- Fixed half of a robot hand's wrist: holds the servo, the bearing and a light board. Datum: wrist axis, underside z = 0.
- Wrist housing below: 2.3 mm pilots on radius 44.5 at 0/90/180/270°.
- Servo, hanging, output on the axis: case 19.7 × 40.7 mm, its middle at y 10.15; tabs against z 0, with holes 10 × 48.5 mm apart and a rib 1.4 wide and 2 high on each.
- Bearing 50 × 65 × 7 mm, from z 20 to 27, held down by a flat ring with screws on radius 36 at 45° to the others. A 54 mm hub turns at z 17 to 20.
- Light board: underside z 12, radii 40.2 to 50.6, screws on radius 45.4 at 45°; its plug hangs through at 202.5°.
- Clear band above: seat z 13, bore radius 52.5, tied at four lugs of radius 66.
- Loads: 12 N down, 3 N m tilt in a knock, 1.1 N m from the servo. Two a year, indoors.

Servo and bearing must share one axis, so one part holds both. It is printed upright in PLA. A print is too coarse for a bearing fit, so the seat is printed with stock and bored to 65.02 mm.

The seat stands on a tower with a 7 mm wall, thick enough for the retaining ring's screws. It ends 0.2 mm below the bearing's top, so the ring clamps the bearing and not the tower. The shoulder under the bearing has a radius of 30.5 mm: it touches only the outer ring, and clears the turning hub by 3.5 mm. Below it the bore widens at 45°, which prints without support.

At stall the tabs push with 1.1 / 0.0485 = 23 N. The floor is 4 mm thick, with bosses that give each servo screw a 9 mm pilot. Slots clear the tabs' ribs by 0.3 mm. A lip enters the clear band with 0.15 mm to spare.

The part in CadQuery (millimetres):

```python
"""Lower ring. Carries the wrist servo, the bearing's seat and the light board.

Heights count from the floor under the whole hand: the ring's underside, z = 0 in the brief, lies here at z = 181."""

import cadquery as cq

PLAY = 0.3  # a side, between prints that slide
PUSH = 0.15  # a side, between prints that are pushed together
LAYER = 0.2  # seats lie a whole number of layers over the bed
ST29_CLEAR = 3.2
ST29_PILOT = 2.3
TIE_SLOT = 1.3
QUARTERS = (0, 90, 180, 270)
SERVO_L = 40.7
SERVO_W = 19.7
SERVO_END = 10.2
SERVO_MID = SERVO_L / 2 - SERVO_END
TAB_Z, TAB_T, TAB_SPAN = 27.0, 2.6, 54.0
TAB_HOLES = [(x, y) for y in (-24.25, 24.25) for x in (-5, 5)]  # about the middle of the case
TAB_RIB_W, TAB_RIB_H = 1.4, 2.0
HORN_TOP = 46.0
FLANGE_T = 3.6  # of whatever is screwed to a horn
LIGHT_CIRCLE = 45.4
LIGHT_Z = 193.0
LIGHT_PLUG_ANGLE = 202.5
RING_Z, RING_TOP, RING_FLOOR, RIM_R, RING_CIRCLE = 181.0, 194.0, 4.0, 57.5, 44.5
LUG_R, LUG_FACE, LUG_ROOT, LUG_GROOVE_R, LUG_GROOVE_W, LUG_SLOT_R = 66.0, 22.0, 30.0, 64.5, 6.0, 58.8
LUG_BLEND, CHEEK_BLEND = 3.0, 1.4
BAND_R = 54.5
BAND_WALL = 2.0
WRIST_SERVO_Z = RING_Z - TAB_Z - TAB_T
BEARING_OUT_R = 32.5
BEARING_W = 7.0
SEAT_FIT = 0.01
BEARING_Z = WRIST_SERVO_Z + HORN_TOP + FLANGE_T
SEAT_R = 39.5
SEAT_SHOULDER_R = 30.5
RETAINER_CIRCLE = 36.0
SEAT_TOP = BEARING_Z + BEARING_W - LAYER


def level(z):
    return cq.Workplane("XY", origin=(0, 0, z))


def about_z(body, angle):
    return body.rotate((0, 0, 0), (0, 0, 1), angle)


def turned(points):
    """Revolves an outline of (r, z) about Z."""
    return cq.Workplane("XZ").polyline(points).close().revolve(360, (0, 0, 0), (0, 1, 0))


def block(xs, ys, zs):
    size = [b - a for a, b in (xs, ys, zs)]
    return cq.Workplane("XY").box(*size, centered=False).translate((xs[0], ys[0], zs[0]))


def tab_ribs(at, room=0.0):
    """The ribs on a standard servo's two tabs, or their slots in its seat. The place lies midway between the tabs, on their output side."""
    root, end, half = SERVO_L / 2, TAB_SPAN / 2 + room, TAB_RIB_W / 2 + room
    ribs = cq.Workplane("YZ", origin=at)
    for s in (-1, 1):
        ribs = ribs.polyline([(s * root, -TAB_T), (s * end, -TAB_T), (s * end, room), (s * root, TAB_RIB_H + room)]).close()
    return ribs.extrude(half, both=True)


def lug(root=50.0):
    """The lug on +x."""
    body = (
        level(RING_Z)
        .polyline([(root, -LUG_ROOT / 2), (RIM_R + 1, -LUG_ROOT / 2), (LUG_R - 1, -LUG_FACE / 2),
                   (LUG_R, 2 - LUG_FACE / 2),
                   (LUG_R, LUG_FACE / 2 - 2), (LUG_R - 1, LUG_FACE / 2), (RIM_R + 1, LUG_ROOT / 2),
                   (root, LUG_ROOT / 2)])
        .close()
        .extrude(RING_TOP - RING_Z)
    )
    outer = cq.selectors.BoxSelector((RIM_R, -LUG_R, RING_Z), (LUG_R + 1, LUG_R, RING_TOP))
    body = body.edges("|Z").edges(outer).fillet(LUG_BLEND)
    # the tie's groove parts each lug into two rounded cheeks
    body = body.cut(block((LUG_GROOVE_R, LUG_R + 1), (-LUG_GROOVE_W / 2, LUG_GROOVE_W / 2), (RING_Z - 1, RING_TOP + 1)))
    cheeks = cq.selectors.BoxSelector((LUG_R - 0.1, -LUG_GROOVE_W / 2 - 0.1, RING_Z),
                                      (LUG_R + 0.1, LUG_GROOVE_W / 2 + 0.1, RING_TOP))
    return body.edges("|Z").edges(cheeks).fillet(CHEEK_BLEND)


def lug_tie_way(low, high):
    """The way of a cable tie round the core of the lug on +x, between the two heights where the tie turns."""
    inner = LUG_SLOT_R - TIE_SLOT
    return (
        cq.Workplane("XZ")
        .polyline([(inner, low - 10), (LUG_R + 1, low - 10), (LUG_R + 1, high + 10), (inner, high + 10)])
        .close()
        .polyline([(LUG_SLOT_R, low), (LUG_GROOVE_R, low), (LUG_GROOVE_R, high), (LUG_SLOT_R, high)])
        .close()
        .extrude(LUG_GROOVE_W / 2, both=True)
    )


floor, lip = RING_Z + RING_FLOOR, BAND_R - BAND_WALL - PUSH
ring = turned([(0, RING_Z), (52, RING_Z), (RIM_R, RING_Z + 5.5), (RIM_R, RING_TOP), (lip, RING_TOP), (lip, RING_TOP + 2),
               (lip - 0.4, RING_TOP + 2.4), (51, RING_TOP + 2.4), (51, floor), (0, floor)])
one_lug = lug(52)
for a in QUARTERS:
    ring = ring.union(about_z(one_lug, a))

seat, top = BEARING_OUT_R + SEAT_FIT, SEAT_TOP
ring = ring.union(
    turned([(33.5, floor), (SEAT_R, floor), (SEAT_R, top), (seat + 0.5, top), (seat, top - 0.5), (seat, BEARING_Z),
            (SEAT_SHOULDER_R, BEARING_Z), (SEAT_SHOULDER_R, BEARING_Z - 3), (33.5, BEARING_Z - 6)]))

tab_points = [(x, y + SERVO_MID) for x, y in TAB_HOLES]
ring = ring.union(level(floor).pushPoints(tab_points).circle(6.6 / 2).extrude(5))
ring = ring.cut(level(RING_Z).pushPoints(tab_points).circle(ST29_PILOT / 2).extrude(9))
ring = ring.cut(block((-SERVO_W / 2 - PLAY, SERVO_W / 2 + PLAY), (-SERVO_END - PLAY, SERVO_L - SERVO_END + PLAY),
                      (RING_Z, floor + 5)))
ring = ring.cut(tab_ribs((0, SERVO_MID, RING_Z), PLAY))

ring = ring.union(level(floor).polarArray(LIGHT_CIRCLE, 45, 360, 4).circle(6.4 / 2).extrude(LIGHT_Z - floor))
ring = ring.cut(level(LIGHT_Z).polarArray(LIGHT_CIRCLE, 45, 360, 4).circle(ST29_PILOT / 2).extrude(-9.5))
ring = ring.cut(level(top).polarArray(RETAINER_CIRCLE, 45, 360, 4).circle(ST29_PILOT / 2).extrude(-9))
ring = ring.cut(level(RING_Z).polarArray(RING_CIRCLE, 0, 360, 4).circle(ST29_CLEAR / 2).extrude(RING_FLOOR))
ring = ring.cut(about_z(block((SEAT_R + 1, 48.5), (-5, 5), (RING_Z, floor)), LIGHT_PLUG_ANGLE))

tie_way = lug_tie_way(RING_Z + 1.2, RING_TOP)
for a in QUARTERS:
    ring = ring.cut(about_z(tie_way, a))

result = ring
```
